A zoom lens has a cam barrel that turns on a fixed tube. Washers at both ends of its bearing keep metal off metal.

- Both sit on the tube's 35.94 mm neck, and each has a 1 mm gap to fill.
- Front place: between a fixed shoulder and the barrel's end wall, which has a 40 mm bore.
- Rear place: between a turning ring face, 37.1 to 40.3 mm across, and a still wave washer of 37 x 44 mm. The recess behind is 44.5 mm across.
- Axial load 20 N from the wave washer, plus 2 N of weight; up to 108°/s, a few moves an hour.
- Friction must stay low and even, since a small stepper turns the barrel.
- 400 a year, for a dry clean room.

Low, even friction at slow speed and light load points to PTFE. The barrel's wall touches the front washer from about 40.6 to 44 mm diameter, some 226 mm², so 22 N makes only 0.1 MPa. PTFE carries that without noticeable creep.

One size fits both places. The 36.2 mm bore slips over the neck with 0.26 mm of play. The 44 mm outside supports the wave washer to its full width and still clears the 44.5 mm recess. The thickness is 1 mm, as the gaps ask.

It is turned and parted from PTFE tube, with plain square edges.

The part in CadQuery (millimetres):

```python
"""Thrust washer."""

import cadquery as cq

NECK_D = 36
WAVE_D = 44
THRUST_T = 1

result = (
    cq.Workplane("XY")
    .circle(WAVE_D / 2)
    .circle((NECK_D + 0.2) / 2)
    .extrude(THRUST_T)
)
```
